One cross plate ties the top of a fork truck's fixed mast together. 300 a year.

Datum: centre line for x, the truck's tail for y. Its underside is at z 1,972. On each side it meets the rear face of a steel angle at y 1,121, from x 282 to 340. A sheet cover comes down behind it at y 1,038, and moving parts pass in front of y 1,134.

Two lift chains end here in M16 anchors at x ±186, y 1,094, each pulling up with 9.4 kN. Under the plate, at x ±280, sit 19 mm lugs for stays, from y 1,051 to 1,115; each stay pulls down with 11 kN and back with 4. Hoses rise through it in two bundles centred at x ±130.3, y 1,093. Each is held by a clamp 70 mm wide and 30 thick, with two M6 screws 56 mm apart that enter from the front. A height sensor stands on top, on M5 screws at x ±33, y 1,092.

Chains lift the plate between its two supports, so it is a beam. It is cut from 38.1 mm S355 plate, 680 mm wide and 78 deep, and welded to the angles and stay lugs.

The hoses decide its weakest place. Each bundle gets a notch open to the front, so that complete lines can be laid in and clamped. A notch is 76 mm wide, 3 more than the clamp on each side, and 43 deep. Behind it only 35 mm of plate remain.

Each chain pulls about 125 mm inside the middle of its weld: 9.4 kN x 125 mm = 1.18 kN m. On 35 x 38.1 mm that is 139 MPa, which S355 carries with a margin of about 2.5. The stays pull down near the welds and ease it. The clamps' tapped holes lie at mid-height, where bending stress is least.

The anchors pass through plain 17.5 mm holes and are held by nuts underneath.

CAD program (CadQuery, mm):

```python
"""Mast head."""

import cadquery as cq

T13 = 12.7
T38 = 38.1
CLEAR = {3: 3.4, 4: 4.5, 5: 5.5, 6: 6.6, 8: 9, 10: 11, 12: 13.5, 16: 17.5}  # ISO 273 medium holes
SIDES = (1, -1)
RAIL_D = 130
MAST_HALF = 350
STAGGER = 15
MAST_Y = 1270
RAIL_Y = [MAST_Y + k * STAGGER for k in range(3)]
RAIL_BACK = [y - RAIL_D / 2 for y in RAIL_Y]
GUARD_D = 84
GUARD_Y = RAIL_BACK[0] - GUARD_D
HEAD_TIE_Z = 1972
SHEAVE_PITCH = 106
SHEAVE_W = 32
HOSE_SHEAVE_W = 52
END_PLAY = 0.5
HOSE_TREAD = 100
CHAIN_X = 186
SHEAVE_Y = 1147
HOSE_X = CHAIN_X - (SHEAVE_W + HOSE_SHEAVE_W) / 2 - T13 - 2 * END_PLAY
LINE_D = 8
CLAMP_T = 15
CLAMP_HALF = 35
CLAMP_SCREW = 28
CAP_Y = 1035


def shifted(places, u, v):
    return [(a + u, b + v) for a, b in places]


def unit_screws(length):
    return [(s * (length / 2 + 8), 0) for s in SIDES]


REAR_RUN = SHEAVE_Y - SHEAVE_PITCH / 2
MAIN_ENCODER = (0, 1092)
ENCODER_L = 50
HEAD_CLAMP = (SHEAVE_Y - (HOSE_TREAD + LINE_D) / 2, HEAD_TIE_Z + T38 / 2)
CLAMP_SCREW_X = [s * HOSE_X + t * CLAMP_SCREW for s in SIDES for t in SIDES]

half, floor = CLAMP_HALF + 3, HEAD_CLAMP[0] - CLAMP_T

hose_ways = (
    cq.Workplane("XY", origin=(0, floor, HEAD_TIE_Z))
    .pushPoints([(s * HOSE_X, 0) for s in SIDES])
    .box(2 * half, GUARD_Y - floor, T38, centered=(True, False, False))
    .edges("|Z and <Y")
    .fillet(3)
)

clamp_holes = (
    cq.Workplane("XZ", origin=(0, floor, HEAD_CLAMP[1]))
    .pushPoints([(x, 0) for x in CLAMP_SCREW_X])
    .circle(6 / 2)
    .extrude(14)
)

result = (
    cq.Workplane("XY", origin=(0, CAP_Y + 8, HEAD_TIE_Z))
    .box(2 * (MAST_HALF - 10), GUARD_Y - (CAP_Y + 8), T38, centered=(True, False, False))
    .edges("|Z and <Y")
    .fillet(16)
    .cut(hose_ways)
    .copyWorkplane(cq.Workplane("XY", origin=(0, 0, HEAD_TIE_Z + T38)))
    .pushPoints([(s * CHAIN_X, REAR_RUN) for s in SIDES])
    .hole(CLEAR[16])
    .copyWorkplane(cq.Workplane("XY", origin=(0, 0, HEAD_TIE_Z + T38)))
    .pushPoints(shifted(unit_screws(ENCODER_L), *MAIN_ENCODER))
    .hole(5, 12)
    .cut(clamp_holes)
)
```
